Please draw the plate that identifies a robot's vacuum take-out tool. It lies flat on the tool's aluminium base, and a setter looking from the cup side must spot it at once. It needs a clear field of at least 30 by 50 mm for the tool's label.

Measure from the midpoint between its two M2.5 button-head screws. They stand at y = ±33, and their heads are 4.7 mm across. Frame rails limit it to y = ±47, and a screw head limits it to x = +42. The screws are 6 mm long, and the base is tapped 6.5 mm deep. The plate carries no load, but it is wiped with shop cleaners. Sixty a year.

With no load to carry, thin sheet is enough: 0.5 mm of 5052-H32, which leaves 5.5 mm of each screw in the base. It is laser cut with its holes in one go, so it needs no tool, and then painted red so that it stands out from the bare and anodised metal round it.

I make it 37 by 74 mm. Between the screw heads that leaves a field of about 61 by 37 mm for the label, and the ends stay 10 mm clear of the rails. The holes are 2.9 mm, which gives the M2.5 screws some play, with 2.5 mm of metal left to each end. The corners are rounded to 1 mm so that they don't catch a cloth or a glove.

CAD program (build123d, mm):

```python
"""Nameplate."""

from build123d import *

M2_5_CLEAR = 2.9
NAME_W = 37
NAME_L = 74
NAME_T = 0.5
NAME_HOLES = 66
SHEET_CORNER = 1

with BuildPart() as part:
    with BuildSketch():
        RectangleRounded(NAME_W, NAME_L, SHEET_CORNER)
        with GridLocations(0, NAME_HOLES, 1, 2):
            Circle(M2_5_CLEAR / 2, mode=Mode.SUBTRACT)
    extrude(amount=NAME_T)

result = part.part
```
